- The pad that presses on the work at the end of a clamp's M6 spindle. It must not mark paint.
- Datum: the point on the spindle where the thread starts.
- Below it come a 5.35 mm shank, 5.2 mm long, and a steel head 4 mm high. The head is 12 mm across with six flats 11 mm apart, and its edges are rounded.
- A nut can come within 0.3 mm of the datum from above.
- At its innermost setting the spindle's axis stands 8.2 mm from the clamp's base.
- The spindle is turned to set its height, and the pad must turn with it and never pull off.
- Load: usually some hundreds of newtons, 2.7 kN at worst.
- Coolant mist and oil. 20,000 a year.

Paint calls for a soft face, and oil rules out natural rubber. The pad is neoprene (CR), hard at 85 Shore A, vulcanised round the primed steel head. Bond and shape both hold it: 5.2 mm of rubber closes over the head, and the six flats carry the turning.

Under the head lie 5.5 mm of rubber, which also act as the clamp's spring. The face is 12 mm across, as wide as the head, so steel backs nearly all of it. At 2.7 kN that face sees 24 MPa. The rubber will squash heavily there, and this needs a test. Squashed by some 2 mm, it also bulges out as far as the base at the innermost setting, so the test must cover that setting too.

From the face the pad widens to 16 mm at a rim 11.3 mm up, which leaves at least 1 mm of wall round the head and, unloaded, 0.2 mm to the base. It then closes in to 6 mm at the thread, without rising past it toward the nut. The mould parts at the rim, so both sides draw freely.

The part in build123d (millimetres):

```python
"""Tip."""

from build123d import *

THREAD_D, PITCH, THREAD_L, POINT = 6, 1, 32, 0.8
SHANK_D = THREAD_D - 0.65 * PITCH
TIP_H, TIP_RIM_H, TIP_RIM_D, TIP_FACE_D = 14.7, 11.3, 16, 12
PAD, FOOT_AF, FOOT_H, FOOT_EDGE = 5.5, 11, 4, 1  # the rubber under the head, which is as wide as the tip's face and has six flats
SHANK_L = TIP_H - PAD - FOOT_H


def rounded(corners):
    """The face inside corners (x, y, radius)."""
    with BuildSketch() as sketch:
        with BuildLine():
            FilletPolyline([c[:2] for c in corners], radius=[c[2] for c in corners], close=True)
        make_face()
    return sketch.sketch


def spindle_foot():
    """Half the section of the head that the tip is moulded round, up to the thread at z = 0."""
    r, end = TIP_FACE_D / 2, PAD - TIP_H
    return [(0, end, 0), (r, end, FOOT_EDGE), (r, -SHANK_L, FOOT_EDGE), (SHANK_D / 2, -SHANK_L, FOOT_EDGE), (SHANK_D / 2, 0, 0)]


def make_spindle():
    r = THREAD_D / 2
    with BuildPart() as spindle:
        with BuildSketch(Plane.XZ):
            add(rounded([*spindle_foot(), (r, 0, 0), (r, THREAD_L - POINT, 0), (r - POINT, THREAD_L, 0), (0, THREAD_L, 0)]))
        revolve(axis=Axis.Z)
        with BuildSketch():
            RegularPolygon(FOOT_AF / 2, 6, major_radius=False)
        extrude(amount=THREAD_L, both=True, mode=Mode.INTERSECT)
    return spindle.part


def tip_skin():
    with BuildPart() as skin:
        with BuildSketch(Plane.XZ):
            Polygon((0, -TIP_H), (TIP_FACE_D / 2, -TIP_H), (TIP_RIM_D / 2, TIP_RIM_H - TIP_H), (THREAD_D / 2, 0), (0, 0), align=None)
        revolve(axis=Axis.Z)
    return skin.part


spindle = make_spindle()
with BuildPart() as tip:
    add(tip_skin())
    add(spindle, mode=Mode.SUBTRACT)

result = tip.part
```
